A round jacket encloses the heating coil under a tipping cooking pot. It is welded from two equal halves; design the half, 300 a year. Heights are from its lower edge, angles from one seam.

- The bottom cover, 1,273.6 mm across, fits inside the lower edge.
- The pot's flat ring rests on the upper edge, at 514 mm. A skirt of 643 mm inner radius hangs outside, packed with washers and held by M6 bolts at 45, 90 and 135 degrees, height 496.
- A box arm, 70 mm high, is welded on round 90 degrees, heights 360 to 430. Through it the two halves carry 470 kg. Leads enter inside it through a grommet for a 40 mm hole at height 395.
- Two 120 mm fans below blow air through the jacket. It leaves under hoods 268 mm wide at 45 and 135 degrees, heights 300 to 452.
- Washed daily.

A full ring would need a strip of 4 m, longer than a 3 m sheet, so the half is also the practical blank. It is laser-cut flat with all its holes, then rolled to an inner radius of 637 mm, which takes the bottom cover with 0.2 mm to spare.

I use 3 mm 304. The arms hang the whole pot from this wall, and 3 mm gives their welds and the ring's seat something to hold. It leaves a 3 mm gap to the skirt, which the washers fill.

Behind each hood are seven upright slots, 14 x 100 mm, with about 15 mm of metal between them. Both halves together open some 38,000 mm², about twice the fans' own openings, so the outlets don't throttle the air. The pot's weight runs round the wall to the arms, so upright slots lie across its path, but they leave 414 of the wall's 514 mm whole. About an eighth of the 470 kg, 580 N, passes each group through 1,240 mm² of steel: a mean shear under 0.5 MPa.

The bolt holes are 6.6 mm, the lead hole 40 mm.

The model, in OpenSCAD:

```openscad
// Shell half.

$fn = 96;

BEAM_H = 70;
BEAM_Z = 800;
SEAM = 0.1;  // root gap of butt welds
SHELL_R = 640;
SHELL_T = 3;
SHELL_Z = 440;
SHELL_TOP = 954;
BAND_HOLE = 6.6;
BAND_SCREW_Z = 936;
BAND_SCREWS = [45, 90, 135];
HOOD_Z = 740;
HOOD_H = 152;
// slots behind each hood
VENT_W = 14;
VENT_H = 100;
VENT_STEP = 2.6;
VENTS = 7;
VENT_Z = HOOD_Z + HOOD_H / 2;
VENT_ANGLES = [for (a = [45, 135], k = [0 : VENTS - 1]) a + (k - (VENTS - 1) / 2) * VENT_STEP];
LEAD_HOLE = 40;
LEAD_Z = BEAM_Z + BEAM_H / 2;

// A strip rolled to the inner radius r, from +x round by +y; its ends leave the gap for their weld.
module rolled(r, t, height, arc = 180) {
    gap = SEAM / 2 / r * 180 / PI;
    rotate([0, 0, gap])
        rotate_extrude(angle = arc - 2 * gap, $fn = 720)
            translate([r, 0])
                square([t, height]);
}

// A place on a round wall, z pointing outward and x along the height.
module radial(r, angle, z) {
    rotate([0, 0, angle])
        translate([r, 0, z])
            rotate([0, 90, 0])
                children();
}

// A slot along x, centred, by its overall length and width.
module slot(length, width) {
    hull()
        for (side = [-1, 1])
            translate([side * (length - width) / 2, 0])
                circle(d = width);
}

difference() {
    rolled(SHELL_R - SHELL_T, SHELL_T, SHELL_TOP - SHELL_Z);
    for (a = BAND_SCREWS)
        radial(SHELL_R, a, BAND_SCREW_Z - SHELL_Z)
            cylinder(d = BAND_HOLE, h = 4 * SHELL_T, center = true);
    radial(SHELL_R, 90, LEAD_Z - SHELL_Z)
        cylinder(d = LEAD_HOLE, h = 4 * SHELL_T, center = true);
    for (a = VENT_ANGLES)
        radial(SHELL_R, a, VENT_Z - SHELL_Z)
            linear_extrude(height = 4 * SHELL_T, center = true)
                slot(VENT_H, VENT_W);
}
```
